Design the shaft of a 3000 rpm servo motor, 12,000 a year. Positions are from the mounting face, forward positive. The customer's 22 h6 end runs from +55 to +8, with an 8 x 7 x 36 key at the tip, held by an M3 screw at +27, and an M6 thread 20 deep. Then come a 24 mm oil seal (+5.5 to -1.5), a 25 mm bearing (-5 to -20) located both ways, a rotor pack of 30 mm bore (-24 to -68), and a brake hub of 25 mm bore (-72 to -93.5) with an 8 x 7 x 18 key. A 20 mm bearing sits from -124 to -136. An encoder hub with an 8 mm bore, 10.5 deep, starts at -150.3 behind a 0.5 mm shim and is held by an M3 screw from the rear. The tip carries 686 N radially and 343 N axially, with 21.5 Nm of torque.

C45 bar is turned, and the seats, except the rotor's, are ground between 60 degree centres in both ends. No wheel can cut a sharp inside corner, so the ground seats end in relief grooves 0.2 mm deep and 2 mm wide where they meet their shoulders, at +8, -20, -72, -124 and -149.8. The one at -72 runs 0.25 mm into the end of the hub's keyway, which harms neither; the encoder's seat, the shortest, keeps 7 mm. The largest step is a 33 mm collar between front bearing and rotor; diameters fall from it both ways, so every part slides on over smaller steps.

The front bearing is held between this collar and a circlip in a 23.9 mm groove. A second groove holds the brake hub against a 28 mm shoulder. The seal's land is smaller than the bearing's seat, so no bearing is dragged over it, and a long chamfer leads the lip on. At 3000 rpm the lip rubs at 3.8 m/s and needs about 45 HRC, while plain C45 has some 200 HB, less than 20 HRC. So the land is induction hardened to at least 45 HRC, 1 mm deep, from +8 to -2 before it is ground. The rotor's seat is 0.06 mm over size for a press fit, the hub's 0.02.

Bending is 686 N x 47 mm = 32 Nm where the 22 mm end begins, or 33 MPa in the 21.6 mm that the relief groove leaves there. With 11 MPa of torsional shear the equivalent is about 38 MPa, a tenth of the yield, so the notches of keyways and grooves are affordable.

CAD program (FreeCAD, mm):

```python
"""Shaft."""

import math
import FreeCAD as App
import Part
from FreeCAD import Vector

LEAD = 0.5                      # lead-in chamfer
GRIP = 0.012                    # k6 bearing seats
SHRINK, HUB_GRIP = 0.06, 0.02   # rotor core on its knurled seat, brake hub on its ground seat
KEY_FIT = 0.02                  # P9 keyways
PITCH = {2: 0.4, 2.5: 0.45, 3: 0.5, 4: 0.7, 5: 0.8, 6: 1.0}
TAP_DRILL = {2: 1.6, 2.5: 2.05, 3: 2.5, 4: 3.3, 5: 4.2, 6: 5.0}
DRILL_POINT = 140


def slope(length, angle):
    return length * math.tan(math.radians(angle))


FLANGE_L = 17
SEAL = (24, 40, 7)
FRONT_BEARING, FRONT_BEARING_Z = (25, 52, 15), -20                     # 6205
HOUSING_L = 56.5
SEAM_Z = -FLANGE_L - HOUSING_L
SHEET_T, SHEETS = 0.5, 80
STACK_L, STACK_Z = SHEET_T * SHEETS, -26
STACK_END = STACK_Z - STACK_L
CORE_BORE = 30
BALANCE_T = 2
REAR_L = 69.5
BACK_Z = SEAM_Z - REAR_L
BRAKE_SEAT_Z = -50
REAR_BEARING = (20, 42, 12)
FLOAT = 0.5
REAR_BEARING_Z = BRAKE_SEAT_Z - FLOAT - REAR_BEARING[2]
DAIS_H = 2.5
HUB_Z = -72
HUB_L = 21.5
HUB_KEY, HUB_KEY_DEPTH = (8, 7, 18), 4           # DIN 6885 for a shaft of 25
LEAF_T = 0.25
LEAF_STEP = 3.75
BASE_LAND_H = 0.8
ENCODER_Z = BACK_Z - DAIS_H - LEAF_STEP - LEAF_T - BASE_LAND_H
TAIL_D, TAIL_L, TAIL_PLAY = 8, 9, 0.01           # g6, ground with the journals
SHIM_T = 0.5
SHAFT_D, SHAFT_OUT, SHAFT_USE, SHAFT_EDGE = 22, 55, 47, 1
KEY, KEY_DEPTH, END_TAP = (8, 7, 36), 4, 20      # the key lies on the +X side, the thread in the tip
SEAL_LEAD, SEAL_LAND_Z = (0.7, 2), -2            # the seal's land lies below the bearing's seat, so that nothing is pressed over it
KEY_SCREW_Z = 27
KEY_TAP = 5.5
COLLAR_D, NECK_D, HUB_SEAT_D, WAIST_D, STUB_D, TAIL_TAP = 33, 28, 25, 24, 14, 11
CENTRES = (8.4, 4.8)            # mouths of the 60 degree centres in tip and tail
CLIP_GROOVE_D = 23.9
CLIP_GROOVE_W = 1.3
CLIP_LAND = 2.2
REAR_SEAT_Z = SEAM_Z + REAR_BEARING_Z + REAR_BEARING[2]
SHAFT_STEPS = [                 # diameter, from z, to z
    (SHAFT_D - 0.006, SHAFT_OUT, SHAFT_OUT - SHAFT_USE),
    (SEAL[0], SHAFT_OUT - SHAFT_USE, SEAL_LAND_Z),      # induction hardened to at least 45 HRC, then ground
    (FRONT_BEARING[0] + GRIP, SEAL_LAND_Z, FRONT_BEARING_Z),
    (COLLAR_D, FRONT_BEARING_Z, STACK_Z + BALANCE_T),
    (CORE_BORE + SHRINK, STACK_Z + BALANCE_T, STACK_END - BALANCE_T - 1),
    (NECK_D, STACK_END - BALANCE_T - 1, HUB_Z),
    (HUB_SEAT_D + HUB_GRIP, HUB_Z, HUB_Z - HUB_L - CLIP_GROOVE_W - CLIP_LAND),
    (WAIST_D, HUB_Z - HUB_L - CLIP_GROOVE_W - CLIP_LAND, REAR_SEAT_Z),
    (REAR_BEARING[0] + GRIP, REAR_SEAT_Z, SEAM_Z + REAR_BEARING_Z - 1),
    (STUB_D, SEAM_Z + REAR_BEARING_Z - 1, ENCODER_Z + SHIM_T),
    (TAIL_D - TAIL_PLAY, ENCODER_Z + SHIM_T, ENCODER_Z - TAIL_L)]
CLIP_ZS = (FRONT_BEARING_Z + FRONT_BEARING[2], HUB_Z - HUB_L - CLIP_GROOVE_W)     # rear flanks of the grooves
RELIEF_DEPTH, RELIEF_W = 0.2, 2                  # the grinding wheel runs out here, where a seat meets its shoulder
RELIEFS = [                     # diameter of the seat, rear flank of the groove
    *[(SHAFT_STEPS[k][0], SHAFT_STEPS[k][2]) for k in (0, 2)],
    *[(SHAFT_STEPS[k][0], SHAFT_STEPS[k][1] - RELIEF_W) for k in (6, 8, 10)]]


def section(corners):
    """Half a section (r, z), to be revolved about Z."""
    points = [Vector(r, 0, z) for r, z in corners]
    return Part.Face(Part.makePolygon(points + points[:1]))


def annulus(outer, inner, z, width):
    base = Vector(0, 0, z)
    return Part.makeCylinder(outer / 2, width, base).cut(Part.makeCylinder(inner / 2, width, base))


def keyway(x, z, length, width, height):
    """A round-ended slot along Z, centred on z, that runs from x towards +X."""
    r = width / 2
    low, high = z - length / 2 + r, z + length / 2 - r
    a, b = Vector(x, -r, low), Vector(x, -r, high)
    c, d = Vector(x, r, high), Vector(x, r, low)
    wire = Part.Wire([
        Part.LineSegment(a, b).toShape(),
        Part.Arc(b, Vector(x, 0, high + r), c).toShape(),
        Part.LineSegment(c, d).toShape(),
        Part.Arc(d, Vector(x, 0, low - r), a).toShape()])
    return Part.Face(wire).extrude(Vector(height, 0, 0))


def tap_drill_depth(size, depth):
    return depth + 2 * PITCH[size]


def tapped(size, depth):
    """A blind thread that runs down from z = 0, with the drill's run-on and point."""
    core, floor = TAP_DRILL[size] / 2, -tap_drill_depth(size, depth)
    profile = section([(0, 0), (size / 2, 0), (size / 2, -depth), (core, -depth), (core, floor),
                       (0, floor - slope(core, 90 - DRILL_POINT / 2))])
    return profile.revolve(Vector(0, 0, 0), Vector(0, 0, 1), 360)


def centre(mouth, z, direction):
    """A 60 degree centre that narrows from z along direction."""
    return Part.makeCone(mouth / 2, 0, slope(mouth / 2, 60), Vector(0, 0, z), direction)


SIDEWAYS = App.Rotation(Vector(0, 1, 0), 90)
BACKWARD = App.Rotation(Vector(0, 1, 0), 180)


def shaft_line():
    """The shaft's outside (r, z) from its tip to its tail, every step chamfered; a low step is all chamfer."""
    radii, line = [0, *(d / 2 for d, _, _ in SHAFT_STEPS), 0], []
    for k, (_, start, end) in enumerate(SHAFT_STEPS):
        before, r, after = radii[k:k + 3]
        rise, fall = [r - other if r - other < LEAD + 0.1 else LEAD for other in (before, after)]
        deep, long = {0: (SHAFT_EDGE, SHAFT_EDGE), 1: SEAL_LEAD}.get(k, (rise, rise))
        line += [(r - deep, start), (r, start - long)] if rise > 0 else [(r, start)]
        line += [(r, end + fall), (r - fall, end)] if fall > 0 else [(r, end)]
    return [p for p, last in zip(line, [(0, 0), *line]) if math.dist(p, last) > 1e-6]


line = shaft_line()
tail_z = line[-1][1]
shaft = section([(0, SHAFT_OUT), *line, (0, tail_z)]).revolve(Vector(0, 0, 0), Vector(0, 0, 1), 360)
for z in CLIP_ZS:
    shaft = shaft.cut(annulus(COLLAR_D, CLIP_GROOVE_D, z, CLIP_GROOVE_W))
for d, z in RELIEFS:
    shaft = shaft.cut(annulus(COLLAR_D, d - 2 * RELIEF_DEPTH, z, RELIEF_W))
shaft = shaft.removeSplitter()

key_floor = SHAFT_D / 2 - KEY_DEPTH
shaft = shaft.cut(keyway(key_floor, SHAFT_OUT, 2 * KEY[2], KEY[0] - KEY_FIT, KEY[1]))
shaft = shaft.cut(keyway(HUB_SEAT_D / 2 - HUB_KEY_DEPTH, HUB_Z - HUB_L / 2,
                         HUB_KEY[2], HUB_KEY[0] - KEY_FIT, HUB_KEY[1]))

for hole, place in (
        (tapped(3, KEY_TAP), App.Placement(Vector(key_floor, 0, KEY_SCREW_Z), SIDEWAYS)),
        (tapped(6, END_TAP), App.Placement(Vector(0, 0, SHAFT_OUT), App.Rotation())),
        (tapped(3, TAIL_TAP), App.Placement(Vector(0, 0, tail_z), BACKWARD))):
    shaft = shaft.cut(hole.transformed(place.toMatrix()))
shaft = shaft.cut(centre(CENTRES[0], SHAFT_OUT, Vector(0, 0, -1)))
shaft = shaft.cut(centre(CENTRES[1], tail_z, Vector(0, 0, 1)))

result = shaft.removeSplitter()
Part.show(result)
```
